- Leads a 3 mm round supply cable out of a handheld housing, seals it, and keeps it from kinking at the exit.
- The housing has a 6 mm round hole in a wall 2 mm thick, at the end of a hollow boss, 12 mm across outside and 8 mm inside. The cable leaves square to the wall.
- Inside, a metal ring 7 mm across and 2.5 mm long is crimped on the cable and bears on this part when the cable is pulled.
- It is fitted from outside, before the cable's ring.
- Disinfectant wipes; constant flexing in use.
- 1,000 a year.

One soft moulding can seal, snap in and bend, so I use TPE. The neck is 6.6 mm across for the 6 mm hole and as long as the wall is thick. The hole squeezes it by 0.3 mm all round, and the neck in turn squeezes the cable in its 3 mm bore.

A 7.8 mm flange, 1.2 mm thick, folds through the hole and opens behind the wall. It does not have to hold the cable: the crimped ring pulls against it, and at 7 mm the ring is itself too large for the hole.

Outside, an 8.4 mm shoulder lies on the boss. From there the body tapers evenly to 4.4 mm at the end, 32 mm out, where the wall is only 0.7 mm. Stiffness goes with the fourth power of the diameter, less that of the bore: it fades to a third halfway along and to 6% at the end. A body that tapered only to 8 mm over 22 mm, then dropped to 5 mm, would lose just 18% of its stiffness over that length, then fall to about a seventh within the next 3 mm. The bend would start sharply at that step, and constant flexing would wear the cable out there. The mould parts along the axis, with a core pin from each end.

The model, in OpenSCAD:

```openscad
// Cable relief. Its hole in the shell squeezes its neck, and the neck the cable.

$fn = 96;

BASE_WALL = 2;
CABLE_HOLE = 6;
CABLE_D = 3;
RELIEF_SQUEEZE = 0.3;

RELIEF = [
    [3.9, 3.2],
    [3.9, BASE_WALL],
    [CABLE_HOLE / 2 + RELIEF_SQUEEZE, BASE_WALL],
    [CABLE_HOLE / 2 + RELIEF_SQUEEZE, 0],
    [4.2, 0],
    [2.2, -32],
];  // an even taper, so that the cable has no step to bend at

rotate_extrude()
    polygon(concat(
        [[CABLE_D / 2, RELIEF[0][1]]],
        RELIEF,
        [[CABLE_D / 2, RELIEF[len(RELIEF) - 1][1]]]
    ));
```
